Two wheels of a delivery robot share a leaf spring that is clamped in the middle and presses on a wheel arm at each end; this is its uppermost, shortest leaf, there to relieve the other two near the clamp. The seat is flat for 22 mm either side of the middle, then the leaves below, each 1.2 mm thick and 40 mm wide, curve down 20° so that their upper surface has a radius of 102.4 mm; a plate reaching 24 mm either side clamps the pack with two M6 screws, 16 mm either side of the middle. At full bump each arm pushes up with about 285 N, 108 mm outside the clamp's edge, in salted spray. Yearly need: 300.

The bending at the clamp's edge is 285 N × 108 mm = 31 N m. Two leaves of 40 × 1.2 mm would see about 1,600 MPa there, too much for hard strip. A third of the same section brings it to about 1,070 MPa, so I keep the width and thickness of the pack.

Bending falls off toward the wheels, so this leaf can stop early. It follows the curve of the leaf below through its 20° and runs on straight for 12 mm, ending about 68 mm from the middle. There the moment is down to some 18 N m, which the lower two carry at about 950 MPa.

It is laser-cut from hard spring-steel strip, rolled, and painted black. Rolling puts in 7° more camber than it keeps under load. Two 6.6 mm holes on the centre line take the clamp's screws; they lie under the plate, inside its edges.

CAD program (CadQuery, mm):

```python
"""Bogie top leaf. x runs along the pack from its middle, y up; the leaf's flat underside lies at y = 24.4."""

import math
import cadquery as cq

SIDES = (1, -1)
CARRIER_HALF = 22
LEAF_Y = 22
LEAF_W = 40
LEAF_BEND_R = 100
LEAF_SLOPE = 20
BOGIE_LEAF_T = 1.2
BOGIE_LEAF_RUNS = (90, 40, 12)
BOGIE_LEAF_HOLES = [(s * 16, 0) for s in SIDES]
CLEAR = {3: 3.4, 4: 4.5, 5: 5.5, 6: 6.6, 8: 9}


def polar(radius, degrees, centre=(0, 0)):
    return centre[0] + radius * math.cos(math.radians(degrees)), centre[1] + radius * math.sin(math.radians(degrees))


LEAF_KNEE = (CARRIER_HALF, LEAF_Y - LEAF_BEND_R)  # centre of the leaves' bend


def leaf(level, thickness, run, holes):
    inner = LEAF_BEND_R + level * thickness
    outer = inner + thickness
    bend_end = 90 - LEAF_SLOPE
    bend_middle = 90 - LEAF_SLOPE / 2
    under = polar(inner, bend_end, LEAF_KNEE)
    over = polar(outer, bend_end, LEAF_KNEE)

    half = (
        cq.Workplane("XY")
        .moveTo(0, LEAF_KNEE[1] + inner)
        .lineTo(CARRIER_HALF, LEAF_KNEE[1] + inner)
        .threePointArc(polar(inner, bend_middle, LEAF_KNEE), under)
        .lineTo(*polar(run, -LEAF_SLOPE, under))
        .lineTo(*polar(run, -LEAF_SLOPE, over))
        .lineTo(*over)
        .threePointArc(polar(outer, bend_middle, LEAF_KNEE), (CARRIER_HALF, LEAF_KNEE[1] + outer))
        .lineTo(0, LEAF_KNEE[1] + outer)
        .close()
        .extrude(LEAF_W / 2, both=True)
    )
    drills = (
        cq.Workplane("XZ", origin=(0, LEAF_Y + 15, 0))
        .pushPoints(holes)
        .circle(CLEAR[6] / 2)
        .extrude(20)
    )
    return half.mirror("YZ", union=True).cut(drills)


level = 2

result = leaf(level, BOGIE_LEAF_T, BOGIE_LEAF_RUNS[level], BOGIE_LEAF_HOLES)
```
